Four small servos in a picking robot each drive a gear pair, two at the elbows and two in the hand, and one driving gear should serve all of them: twenty a year. It sits on a 20 mm disc horn with four M3 threads on a 14 mm circle and passes on up to 2.4 N m. The mating gears are hard anodised aluminium, module 1.5 and 20°, 7 mm wide, with 27 teeth at 33.75 mm centres in the elbow and 18 teeth at 27 mm in the hand. In the hand a flat lever is also clamped on its outer side, 9 mm above the horn, outside a cover with a 20.8 mm opening.

Both centre distances lead to 18 teeth, 27 mm on the pitch circle, so one gear can indeed serve. The tooth force is 2.4 / 0.0135 = 178 N. On 7 mm of width, with a form factor near 0.31, the root sees 55 MPa. That is close to the limit of acetal but a fifth of the yield of 6061-T6, so it is aluminium, hobbed and then hard anodised, since bare aluminium would gall on its partner. It runs greased.

A 20 mm hub, 2 high, brings the outer face to the 9 mm at which the lever sits, and passes the cover's opening with 0.4 mm all round.

Four 3.2 mm holes match the horn. They are closer than normal clearance because the screws also place the gear. From hole to tooth root there are 3 mm of metal. The teeth are thinned for 0.2 mm of backlash in a pair. A 6 mm bore runs through the middle.

CAD program (CadQuery, mm):

```python
"""Pinion."""

import math
import cadquery as cq

HORN_CIRCLE = 14
HORN_FIT = 3.2
MODULE, BACKLASH = 1.5, 0.2  # anodising takes up 0.05; the mesh is set by sliding the servo on its screws
PINION_TEETH = 18
GEAR_W = 7
GEAR_HUB_D, GEAR_HUB_H = 20, 2  # on the gears of 18 teeth
BUSH_D = 6


def polar(radius, angle):
    return radius * math.cos(math.radians(angle)), radius * math.sin(math.radians(angle))


def gear_outline(teeth):
    """Involute teeth of 20 degrees, the first on +x."""
    pitch = MODULE * teeth / 2
    base, root, tip = pitch * math.cos(math.radians(20)), pitch - 1.25 * MODULE, pitch + MODULE
    involute = lambda r: math.tan(math.acos(min(base / r, 1))) - math.acos(min(base / r, 1))
    half = lambda r: math.degrees((math.pi * MODULE - BACKLASH) / (4 * pitch) + involute(pitch) - involute(r))
    radii = [base + (tip - base) * k / 4 for k in range(5)]
    outline = cq.Workplane("XY").moveTo(*polar(root, -half(base)))
    for middle in (360 * k / teeth for k in range(teeth)):
        rising = [polar(r, middle - half(r)) for r in radii]
        falling = [polar(r, middle + half(r)) for r in reversed(radii)]
        outline = (
            outline.lineTo(*rising[0])
            .spline(rising[1:], includeCurrent=True)
            .threePointArc(polar(tip, middle), falling[0])
            .spline(falling[1:], includeCurrent=True)
            .lineTo(*polar(root, middle + half(base)))
            .threePointArc(polar(root, middle + 180 / teeth), polar(root, middle + 360 / teeth - half(base)))
        )
    return outline.close()


width = GEAR_W
bore = BUSH_D
top = width + GEAR_HUB_H

hub = cq.Workplane("XY").circle(GEAR_HUB_D / 2).extrude(top)
bore_cutter = (
    cq.Workplane("XZ")
    .polyline([
        (0, 0),
        (bore / 2 + 0.3, 0),
        (bore / 2, 0.3),
        (bore / 2, top - 0.3),
        (bore / 2 + 0.3, top),
        (0, top),
    ])
    .close()
    .revolve(360, (0, 0, 0), (0, 1, 0))
)
horn_holes = (
    cq.Workplane("XY")
    .polarArray(HORN_CIRCLE / 2, 45, 360, 4)
    .circle(HORN_FIT / 2)
    .extrude(top)
)

result = gear_outline(PINION_TEETH).extrude(width).union(hub).cut(bore_cutter).cut(horn_holes)
```
